- Upper shell of a round floor robot: it closes the top and the rear half of the rim, carries a laser scanner and lets the blower's air out at both flanks.
- Datum: robot centre, z up from the floor, nose to −y.
- Chassis: six posts at (±65, −129), (±130, 58), (±118, 108), tops at z 64, open from below. Its rear edge has radius 171.8 about (0, −1.5).
- Bumper round the front half: inner radius 172 at the top, moving 3 inward.
- Cover disc: radius 162, 2.5 thick, top at z 80.
- Scanner: collar 81 across at (0, −15), four lugs on radius 50 at 0, 90, 180 and 310°, seats at z 68.
- Button: 22 × 43 at (0, −110.5).
- Container: slides in from the rear, 224 wide, top at z 69. Two latch teeth at x ±13 to ±15 rise to z 72.6 near y 169.
- Under the deck: the roller housing floats and is to be stopped at z 49.1, at x 30 and −58 near y 31. The suction duct's mouth, x 42 to 87 and up to y 71, has its top at z 61.6, with a lip up to z 64.6 from y 69.5 on, and is to be held down. The button's circuit board has its top at z 69 and screws at (±17, −110.5). The spring contacts for the container's pump, 18 × 6 × 4, sit against the deck at (0, 131); their lead runs forward above the container.
- Load: 38 N when the full robot is lifted by its rear rim.
- 60,000 a year.

Deck, rim and air outlets make one large shell with many bosses, so I mould it in ABS. The deck is 3 mm thick, and the disc sits in a 2.4 mm recess, 0.1 mm proud of the rim. The rear skirt is 2.6 mm thick and leans 0.6°, so the core leaves downward.

The front edge of the deck stops at radius 168. That leaves 4 mm to the bumper, 1 mm more than its travel straight back.

The air leaves through 77 staggered slots in each flank, each 7.5 × 1.9 mm. All slots of a flank run in one direction, so a single slide forms them.

Six bosses reach down to z 64 and take 2.9 mm thread-forming screws from below, so no screw shows on top. When the robot is lifted by its rear rim, the screws nearest to it take most of the 38 N.

The opening for the container ends at z 69.5, and the latch teeth catch behind the wall above it. Ribs under the deck end at z 69.4. They stiffen it and keep the container from lifting by more than 0.4 mm. Two deeper ribs end at z 61.7, 0.1 mm above the duct's mouth and short of its lip, and two stops reach down to z 49.1 for the roller housing.

The model, in CadQuery:

```python
"""Top frame."""

import math
import cadquery as cq

DRAFT = 0.6
WALL, SKIRT, SKIN, RIB = 3, 2.8, 1.6, 2.2  # main shells, flanks, small cases, ribs
PILOT_L = 2.3
PILOT_S = 1.75
BOSS_L = 6.4
BOSS_S = 5
COVE_S = 0.7
BUMPER_R = 175
REAR_R = 173.5
FASCIA_R = 162
SKIRT_AT = 0, REAR_R - BUMPER_R  # the rear skirt has the bumper's radius, about a centre further forward
TOP = 80
RIM_Z = 78
FASCIA_T = 2.5
CEILING = TOP - FASCIA_T - WALL
TUB_R = 164
SHOULDER = (167, 11.5), (173, 17.5)  # where the rear half steps out behind the bumper
FRAME_POSTS = [(s * x, y) for x, y in ((65, -129), (130, 58), (118, 108)) for s in (1, -1)]
POST_TOP = 64
FASCIA_GATE = 0, 40
VENT, VENT_Z, VENT_ROWS, VENT_PITCH = (7.5, 1.9), 33, 9, 3.9
VENT_FROM, VENT_STEP, VENT_COLUMNS = 14, 3.6, 8
BUTTON = (22, 43)
BUTTON_Y = -110.5
BUTTON_BOARD_Z = 69
BUTTON_SCREW_X = 17
BUMPER_END = 9
ROLLER_Y = 30.5
HEAD_STOPS = (30, -58)
DUCT_Z = (49.1, 60)
DUCT_X = (42, 87)
LIDAR_Y = -15
COLLAR_R = 40.5
LIDAR_LUG = 68
LIDAR_MOUNT_R = 50
LIDAR_MOUNTS = (0, 90, 180, 310)
BIN_TOP = 67
WING_X = 112
CONTACT_Y = 131
LEAD_Y = (50, 117)
LEAD_Z = TOP - FASCIA_T - 0.7


def lean(height, draft=DRAFT):
    return abs(height) * math.tan(math.radians(draft))


def polar(r, angle, about=(0, 0)):
    return about[0] + r * math.cos(math.radians(angle)), about[1] + r * math.sin(math.radians(angle))


def outline(corners, inset, z):
    """A closed wire through counterclockwise corners (x, y), moved inward by inset."""
    points, tips = [cq.Vector(x, y, z) for x, y in corners], []
    for i, point in enumerate(points):
        a = (point - points[i - 1]).normalized()
        b = (points[(i + 1) % len(points)] - point).normalized()
        tips.append(point + cq.Vector(-a.y - b.y, a.x + b.x, 0) * (inset / (1 + a.dot(b))))
    return cq.Wire.makePolygon(tips, close=True)


def prism(corners, z0, z1, inset=0.0):
    """The outline carried from z0 to z1; it narrows on the way by the draft."""
    wires = [outline(corners, inset, z0), outline(corners, inset + lean(z1 - z0), z1)]
    return cq.Workplane(obj=cq.Solid.makeLoft(wires, True))


def blocks(points, length, width, z0, z1, draft=DRAFT):
    """Rectangular blocks centred on the points, that narrow toward z1."""
    return cq.Workplane("XY", origin=(0, 0, z0)).pushPoints(points).rect(length, width).extrude(z1 - z0, taper=draft)


def posts(points, d, z0, z1, draft=DRAFT):
    """Round bosses or holes, d across at z0, that narrow toward z1."""
    return cq.Workplane("XY", origin=(0, 0, z0)).pushPoints(points).circle(d / 2).extrude(z1 - z0, taper=draft)


def pilots(points, d, mouth, floor):
    """Cored holes, d across at half their depth, with a lead-in at the mouth."""
    flare = lean(floor - mouth) / 2
    hole = (
        cq.Workplane("XZ")
        .polyline([(0, mouth - 0.1), (d / 2 + flare + 0.4, mouth - 0.1), (d / 2 + flare, mouth + 0.3), (d / 2 - flare, floor), (0, floor)])
        .close()
        .revolve(360, (0, 0, 0), (0, 1, 0))
        .val()
    )
    return cq.Workplane("XY").pushPoints(points).eachpoint(lambda loc: hole.moved(loc))


def vent_slots():
    """The staggered slots of one flank, all along one slide."""
    slots = []
    for row in range(VENT_ROWS):
        for column in range(VENT_COLUMNS + 1 - row % 2):
            angle = VENT_FROM + (column + row % 2 / 2) * VENT_STEP
            x, y = polar(BUMPER_R, angle, SKIRT_AT)
            slot = (
                cq.Workplane("YZ", origin=(x + 3, y, VENT_Z + row * VENT_PITCH))
                .rect(VENT[0] * math.cos(math.radians(angle)), VENT[1])
                .extrude(-11, taper=DRAFT)
            )
            slots.extend(slot.solids().vals())
    return cq.Workplane(obj=cq.Compound.makeCompound(slots))


skirt, lip, seat = BUMPER_R - 0.6, 169, TOP - FASCIA_T
(x0, y0), (x1, y1) = SHOULDER
ahead = [(200, -200), (200, y1 + 200 - x1), (x0, y0), (-x0, y0), (-200, y1 + 200 - x1), (-200, -200)]
buttons = [(s * BUTTON_SCREW_X, BUTTON_Y) for s in (1, -1)]
lidar_mounts = [polar(LIDAR_MOUNT_R, a, (0, LIDAR_Y)) for a in LIDAR_MOUNTS]

# rear skirt, with its return wall behind the bumper and the container's opening
skirt_profile = (
    cq.Sketch()
    .polygon([
        (BUMPER_R - SKIRT + 0.2, 19),
        (BUMPER_R, 19),
        (skirt, RIM_Z - 1.1),
        (skirt - 1.1, RIM_Z),
        (lip + 1.9, RIM_Z),
        (lip + 1.5, RIM_Z - 0.7),
        (lip - 2, RIM_Z - 0.7),
        (lip - 2, CEILING),
        (skirt - SKIRT + 0.2 - COVE_S, CEILING),
        (skirt - SKIRT + 0.2, CEILING - COVE_S),
        (BUMPER_R - SKIRT + 0.2, 19),
    ])
    .vertices(cq.selectors.BoxSelector((skirt - 1.5, RIM_Z - 1.5, -1), (skirt + 0.5, RIM_Z + 0.5, 1)))
    .fillet(1.4)
)
return_wall = prism(
    [(TUB_R + 0.4, y0 - 3), (173, y0 - 3), (173, y1 + 3.6), (x0 - 1, y0 + 2.6), (TUB_R + 0.4, y0 + 2.6)],
    CEILING + 0.5, 21.2,
)
frame = (
    cq.Workplane("XZ", origin=(*SKIRT_AT, 0))
    .placeSketch(skirt_profile)
    .revolve(180, (0, 0, 0), (0, 1, 0))
    .union(return_wall)
    .union(return_wall.mirror("YZ"))
    .cut(prism(ahead, 18, 82, -0.6))
    .cut(blocks([(0, 145)], 2 * (WING_X + 0.9), 90, 15, BIN_TOP + 2.5))
)

# deck with the fascia's seat and its bevelled rim
deck = (
    cq.Workplane("XZ")
    .polyline([
        (0, CEILING),
        (lip - 1, CEILING),
        (lip - 1, RIM_Z - 0.6),
        (FASCIA_R + 1.5, TOP - 0.1),
        (FASCIA_R + 0.5, TOP - 0.1),
        (FASCIA_R + 0.3, seat),
        (0, seat),
    ])
    .close()
    .revolve(360, (0, 0, 0), (0, 1, 0))
)
bumper_ends = [(s * (TUB_R + 0.6 + 175) / 2, (BUMPER_END - 1 + y0 + 0.3) / 2) for s in (1, -1)]
frame = frame.union(deck).cut(
    blocks(bumper_ends, 175 - TUB_R - 0.6, y0 + 0.3 - BUMPER_END + 1, CEILING - 0.1, 85, 0)
)

frame = (
    frame
    .union(posts(FRAME_POSTS, BOSS_L + 0.2, CEILING + 1, POST_TOP))
    .union(posts(lidar_mounts, BOSS_L, CEILING + 1, LIDAR_LUG))
    .union(posts(buttons, BOSS_S, CEILING + 1, BUTTON_BOARD_Z))
)

# forks for the rocker's pivots
forks = [(s * 13.25, BUTTON_Y + t * 1.665) for s in (1, -1) for t in (1, -1)]
frame = frame.union(blocks(forks, 4.5, 1.47, CEILING + 1, CEILING - 1.2))

# contacts' seat; the roller housing's upper stops
contact_seat = (
    cq.Workplane("XY", origin=(0, CONTACT_Y, CEILING + 1))
    .placeSketch(cq.Sketch().rect(21.2, 9.2).vertices().fillet(1))
    .extrude(-3.4, taper=DRAFT)
)
frame = frame.union(contact_seat).union(
    blocks([(x, ROLLER_Y + 1) for x in HEAD_STOPS], 2.6, 10, CEILING + 1, DUCT_Z[0])
)

# hold the container down
for x in (22, 41, 60, 79):
    end = math.sqrt(FASCIA_R ** 2 - x * x)
    frame = frame.union(
        blocks([(s * x, (73 + end) / 2) for s in (1, -1)], RIB, end - 73, CEILING + 1, BIN_TOP + 2.4)
    )
cross_ribs = [(s * (22 + 79) / 2, y) for s in (1, -1) for y in (80, 104, 128)]
frame = frame.union(blocks(cross_ribs, 79 - 22, RIB, CEILING + 1, BIN_TOP + 2.8))

# hold the duct's mouth down
duct_ribs = [(x, (58 + 67.8) / 2) for x in (DUCT_X[0] + 2, DUCT_X[1] - 2)]
frame = frame.union(blocks(duct_ribs, RIB, 67.8 - 58, CEILING + 1, DUCT_Z[1] + SKIN + 0.1))

button_opening = (
    cq.Workplane("XY", origin=(0, BUTTON_Y, 70))
    .slot2D(BUTTON[1] + 0.8, BUTTON[0] + 0.8, 90)
    .extrude(15)
)
frame = (
    frame
    .cut(posts([(0, LIDAR_Y)], 2 * COLLAR_R + 0.6, 70, 85, 0))
    .cut(button_opening)
    .cut(pilots(FRAME_POSTS, PILOT_L, POST_TOP, CEILING - 0.5))
    .cut(pilots(lidar_mounts, PILOT_L, LIDAR_LUG, CEILING + 1.6))
    .cut(pilots(buttons, PILOT_S, BUTTON_BOARD_Z, CEILING))
    .cut(blocks([(0, CONTACT_Y)], 18.12, 6.12, 70, CEILING, 0))
    .cut(posts([FASCIA_GATE], 8, TOP, seat - 0.8))  # room for the vestige of the fascia's sprue
)

# the pump's lead crosses the bay under the fascia
lead_holes = [(0, LEAD_Y[0] - 1 + 6.5), (0, LEAD_Y[1] - 1.5 + 6.5)]
frame = (
    frame
    .cut(blocks([(0, sum(LEAD_Y) / 2)], 3.2, LEAD_Y[1] - LEAD_Y[0], LEAD_Z - 0.7, 80, 0))
    .cut(blocks(lead_holes, 7, 13, 70, 80, 0).edges("|Z").fillet(1))
)

slots = vent_slots()
result = frame.cut(slots).cut(slots.mirror("YZ"))
```
